Inside a robot's wrist, a short shaft takes power from a mitre gear and passes it to a spur gear. Positions are measured along it from the point where the mitre gears' axes meet.

- Mitre gear: bought, 30 mm splined bore. Its front is at 24 mm, and a snap ring holds it at 28 mm, in a recess there. The spline ends at 37 mm, and its shim's back is at 47 mm. The shim, 1 mm thick in mid-range, is chosen in steps of 0.05 mm to set the mesh.
- Two 6906 ball bearings (30 x 47 x 9 mm), from 47 to 56 mm and from 99 to 108 mm. The outer one locates the shaft both ways.
- Spur gear: 30 mm splined bore, from 108 to 128 mm, held by a snap ring.
- Nothing may reach below 22 mm, where another gear turns, or beyond 134 mm, where a cover sits.
- Torque 36 N m at peak, up to 3,300 rpm, in grease.
- One per robot, 1,000 a year.

The bores of gears and bearings fix the shaft at 30 mm, far more than the torque needs. At its thinnest, 27.6 mm, 36 N m gives 9 MPa. What matters is that both gears run true.

So the two bearing journals are ground in one holding, 0.01 mm over size for a light press. Between them a 35 mm collar, 43 mm long, gives each inner ring a shoulder. The parts then stack up from it: bearing, shim and mitre gear on one side, bearing and spur gear on the other, with a snap ring at each end.

Both ring grooves are 28.6 mm in diameter, as a standard ring for a 30 mm shaft needs, so the rings sit 0.7 mm deep; in 29.2 mm grooves they would sit only 0.4 mm deep. The mitre gear's groove runs from 26.15 to 28.05 mm, wider than its 1.5 mm ring needs. A close one would begin at 26.45 mm, and leave room for a shim only 0.05 mm thicker than 1 mm; this one allows shims up to 1.35 mm. The teeth push that gear back onto its shim, so the wider groove does no harm. The gear's recess is 37 mm across, and a common circlip's lugs would reach 38.6 mm, so the ring there is a spiral one without lugs, made for the same groove.

Both splines run out into a 6.5 mm wide neck, so that the hob never touches a journal. The shaft is 108 mm long, from 24 to 132 mm, and is turned from 42CrMo4, which takes fine splines and ground seats well.

CAD program (build123d, mm):

```python
"""Bend stub."""

import math
from typing import NamedTuple
from build123d import *

WAYS = {"+X": (1, 0, 0), "-X": (-1, 0, 0), "+Y": (0, 1, 0), "-Y": (0, -1, 0), "+Z": (0, 0, 1), "-Z": (0, 0, -1)}
CENTRE = ((0, 0),)
PITCH = {3: 0.5, 4: 0.7, 5: 0.8, 6: 1, 8: 1.25, 10: 1.5, 12: 1.75, 16: 2, 20: 2.5}
TAP_DRILL = {3: 2.5, 4: 3.3, 5: 4.2, 6: 5, 8: 6.8, 10: 8.5, 12: 10.2, 16: 14, 20: 17.5}
JOURNAL = 0.01
SPLINE, SPLINE_PLAY, RELIEF, RELIEF_UNDER = 0.5, 0.03, 6.5, 2.4


def facing(way, x=0, y=0, z=0):
    """The plane through a point that looks along an axis."""
    return Plane((x, y, z), (0, 0, 1) if "X" in way else (1, 0, 0), WAYS[way])


def polar(r, angle, x=0, y=0):
    return x + r * math.cos(math.radians(angle)), y + r * math.sin(math.radians(angle))


class Round(NamedTuple):
    """A turned piece along z from start: steps (diameter, up to z), outside and inside; sharp: the diameter of necks that have no lead-in."""
    start: float
    outside: tuple
    inside: tuple = ()
    sharp: float = 0

    @property
    def end(self):
        return self.outside[-1][1]

    @property
    def splines(self):
        """Diameter, from and to of each spline: it runs from the nearer end to its relief."""
        reliefs = [(round(a[0]), a[1], b[1]) for a, b in zip(self.outside, self.outside[1:]) if math.isclose(b[1] - a[1], RELIEF) and b[0] < a[0]]
        return [(d, self.start, z0) if z0 - self.start < self.end - z1 else (d, z1, self.end) for d, z0, z1 in reliefs]


def relief(d, z):
    """The steps of a splined shaft up to the end of a relief that begins at z."""
    return (d, z), (round(d) - RELIEF_UNDER, z + RELIEF)


def ring_groove(d, z):
    """The same for the groove of a snap ring."""
    root, wide = SNAP_RINGS[round(d)]
    return (d, z - 0.05), (root, z + wide + 0.05)


class Key(NamedTuple):
    """A parallel key, DIN 6885, and how deep it lies in its shaft."""
    w: float
    h: float
    length: float
    sunk: float

    def reach(self, d):
        return d / 2 - self.sunk + self.h + 0.3


class Gear(NamedTuple):
    """A spur gear along z: teeth from z0 to z1, and hub steps (diameter, length) going out from them below and above. Without a key its bore is splined; recess: diameter and depth, in its upper end."""
    module: float
    teeth: int
    bore: float
    key: Key | None
    z0: float
    z1: float
    below: tuple = ()
    above: tuple = ()
    recess: tuple = ()

    @property
    def radius(self):
        return self.module * self.teeth / 2

    @property
    def blank(self):
        steps, low, high = [(self.module * (self.teeth + 2), self.z1)], self.z0, self.z1
        for d, length in self.below:
            steps, low = [(d, low), *steps], low - length
        for d, length in self.above:
            steps, high = [*steps, (d, high + length)], high + length
        bore = self.bore if self.key else self.bore - 4 * SPLINE
        return Round(low, tuple(steps), ((bore, high - self.recess[1]), (self.recess[0], high)) if self.recess else ((bore, high),))


class Mitre(NamedTuple):
    """A mitre gear with a splined bore; front, clip (the face that its snap ring bears on), spline (where that ends) and back (behind its shim) are measured from the apex."""
    module: float
    teeth: int
    bore: float
    face: float
    front: float
    clip: float
    spline: float
    back: float
    hub: float
    shim: float


LEAD_IN = 0.5
BACKLASH = 0.02  # in modules, off the thickness of each spline tooth
BEARINGS = {
    "6202": (15, 35, 11), "NJ202": (15, 35, 11), "6902": (15, 28, 7), "6205": (25, 52, 15), "6905": (25, 42, 9), "6306": (30, 72, 19), "6906": (30, 47, 9),
    "6909": (45, 68, 12), "6910": (50, 72, 12), "6824": (120, 150, 16)}
SNAP_RINGS = {15: (14.3, 1), 20: (19.2, 1.2), 30: (28.6, 1.5), 45: (44.2, 1.5)}  # groove and thickness
SHIM_ROOM = 0.3  # a mitre gear's groove begins so much nearer the shaft's end, to let its ring in with a thicker shim
BORE_RINGS = {28: (29.4, 1.2), 35: (37, 1.5), 47: (49.5, 1.75)}  # DIN 472
BIG_MITRE = Mitre(2.5, 24, 30, 10, 24, 28, 37, 47, 48, 36)
BEND_PINION = Gear(2, 44, 30, None, 114, 128, ((36, 6),))


def mitre_seat(gear):
    (d, z), groove = ring_groove(gear.bore + JOURNAL, gear.clip - SNAP_RINGS[gear.bore][1])
    return (d, z - SHIM_ROOM), groove, *relief(d, gear.spline)


def stub_sizes(start, mitre, collar, spur, number):
    d, wide = mitre.bore + JOURNAL, BEARINGS[number][2]
    return Round(start, (*mitre_seat(mitre), (d, mitre.back + wide), (collar, spur.blank.start - wide), *relief(d, spur.blank.start), *ring_groove(d, spur.z1), (d, spur.z1 + 4)))


BIG_STUB = stub_sizes(24, BIG_MITRE, 35, BEND_PINION, "6906")


def outline(corners):
    """A sketch through corners (x, y) or (x, y, radius)."""
    with BuildSketch() as sketch:
        with BuildLine():
            Polyline(*(corner[:2] for corner in corners), close=True)
        make_face()
        for x, y, *radius in corners:
            if radius:
                fillet(sketch.vertices().sort_by_distance((x, y, 0))[0], radius[0])
    return sketch.sketch


def oblong(length, width, radius, x=0, y=0):
    with BuildSketch() as sketch:
        with Locations((x, y)):
            RectangleRounded(length, width, radius)
    return sketch.sketch


def long_hole(length, width):
    with BuildSketch() as sketch:
        SlotOverall(length, width)
    return sketch.sketch


def discs(d, spots=CENTRE):
    with BuildSketch() as sketch:
        with Locations(*spots):
            Circle(d / 2)
    return sketch.sketch


def slab(sketch, z0, z1, at=Plane.XY, mode=Mode.ADD, taper=0, edges=(0, 0)):
    """Extrudes a sketch from z0 to z1 over a plane; edges rounds its first and its last rim."""
    with BuildPart() as feature:
        extrude(sketch.moved(Pos(0, 0, z0)), abs(z1 - z0), dir=(0, 0, 1 if z1 > z0 else -1), taper=taper)
        for z, radius in zip((z0, z1), edges):
            if radius:
                fillet(feature.edges().filter_by_position(Axis.Z, z - 0.01, z + 0.01), radius)
    return add(feature.part.moved(at.location), mode=mode)


def turned(profile, at=Plane.XY, mode=Mode.ADD):
    """Revolves corners (r, z) or (r, z, radius) about a plane's normal."""
    half = Plane(at.origin, at.x_dir, -at.y_dir).location * outline(profile)
    return revolve(half, Axis(at.origin, at.z_dir), mode=mode)


def barrel(skin, at=Plane.XY, mode=Mode.ADD):
    """The same, solid to the axis."""
    return turned(((0, skin[0][1]), *skin, (0, skin[-1][1])), at, mode)


def step_corners(start, steps, side, sharp=0):
    """Corners (r, z) along the steps of a turned piece, with a lead-in on each sharp edge but those of a ring's groove; side is 1 outside and -1 inside."""
    roots = [sharp, *(root for root, _ in (SNAP_RINGS if side > 0 else BORE_RINGS).values())]
    corners, radii = [], [-side * math.inf, *(side * math.inf if d in roots else d / 2 for d, _ in steps), -side * math.inf]
    for k, (d, end) in enumerate(steps):
        r = d / 2
        corners += [(r - side * LEAD_IN, start), (r, start + LEAD_IN)] if side * (r - radii[k]) > LEAD_IN + 0.2 else [(r, start)]
        corners += [(r, end - LEAD_IN), (r - side * LEAD_IN, end)] if side * (r - radii[k + 2]) > LEAD_IN + 0.2 else [(r, end)]
        start = end
    return corners


def stepped(piece):
    inside = step_corners(piece.start, piece.inside, -1) if piece.inside else [(0, piece.start), (0, piece.end)]
    turned(step_corners(piece.start, piece.outside, 1, piece.sharp) + inside[::-1])


def pilot_hole(cut):
    """Diameter and full depth of the drill that goes before a tap or reamer."""
    if cut.kind == "tap":
        return (cut.d - cut.pitch, cut.depth + 2 * cut.pitch) if cut.pitch else (TAP_DRILL[cut.d], cut.depth + 2 * PITCH[cut.d])
    return (round(cut.d - (0.3 if cut.d < 13 else 0.5), 1), cut.depth + 1) if cut.kind == "ream" else (cut.d, cut.depth)


def cutter(cut):
    """The metal that a cut takes away at one spot."""
    r = cut.d / 2
    with BuildPart() as chips:
        if cut.kind == "flat":
            slab(oblong(cut.d, cut.core, 10), 0, cut.depth)
        elif cut.kind == "face":
            barrel(((r, 0), (r, cut.depth)))
        elif cut.kind in ("spigot", "back"):
            turned(((cut.core / 2, 0), (r, 0), (r, cut.depth), (cut.core / 2, cut.depth)))
        elif cut.kind == "seat":
            barrel(((r, -cut.depth), (r, -LEAD_IN), (r + LEAD_IN, 0)))
        elif cut.kind == "sink":
            barrel(((r, -cut.depth), (r, 0)))
        elif cut.kind == "slot":
            slab(long_hole(cut.core, cut.d), -cut.depth, 0)
            slab(long_hole(cut.core + 2 * LEAD_IN, cut.d + 2 * LEAD_IN), 0, LEAD_IN, facing("-Z"), taper=45)
        else:
            d, deep = pilot_hole(cut)
            step = ((d / 2, -cut.depth), (r, -cut.depth)) if d < cut.d else ()
            barrel(((0.1, 0.06 - deep - 0.3 * d), (d / 2, -deep), *step, (r, 0)))
    return chips.part


def machine(cuts):
    """Faces first, then seats and counterbores, then holes."""
    for kinds in (("flat", "face", "spigot", "back"), ("seat", "sink", "slot"), ("drill", "ream", "tap")):
        tools = [tool.moved(cut.at.location * Pos(*spot)) for cut in cuts if cut.kind in kinds for tool in [cutter(cut)] for spot in cut.spots]
        if tools:
            add(tools, mode=Mode.SUBTRACT, clean=False)


def flank(module, teeth, r, thinned=BACKLASH):
    """Half the angle of an involute tooth at a radius, in degrees."""
    pitch, pressure = module * teeth / 2, math.radians(20)
    roll = math.acos(min(pitch * math.cos(pressure) / r, 1))
    return math.degrees((math.pi / 2 - thinned) / teeth + math.tan(pressure) - pressure - math.tan(roll) + roll)


def toothed(module, teeth, thinned=BACKLASH):
    pitch = module * teeth / 2
    radii = (pitch - 1.25 * module, pitch, pitch + module + 0.05)
    edges = []
    for k in range(teeth):
        rise, fall, following = ([polar(r, (k + n) * 360 / teeth + side * flank(module, teeth, r, thinned)) for r in radii] for n, side in ((0, -1), (0, 1), (1, -1)))
        edges += [Edge.make_three_point_arc(*rise), Edge.make_line(rise[2], fall[2]), Edge.make_three_point_arc(*fall[::-1]), Edge.make_line(fall[0], following[0])]
    return Face(Wire(edges))


def spline_teeth(d):
    return round(d / SPLINE) - 2


def spline(d, z0, z1):
    slab(discs(d + 1) - toothed(SPLINE, spline_teeth(d)), z0, z1, mode=Mode.SUBTRACT)


def spline_hole(d):
    return toothed(SPLINE, spline_teeth(d), BACKLASH - SPLINE_PLAY / SPLINE)


def spline_bore(d, z0, z1):
    slab(spline_hole(d), z0, z1, mode=Mode.SUBTRACT)


sizes = BIG_STUB
cuts = ()
socket = None

with BuildPart() as shaft:
    stepped(sizes)
    machine(cuts)
    for teeth in sizes.splines:
        spline(*teeth)
    if socket:
        spline_bore(*socket)

result = shaft.part
```
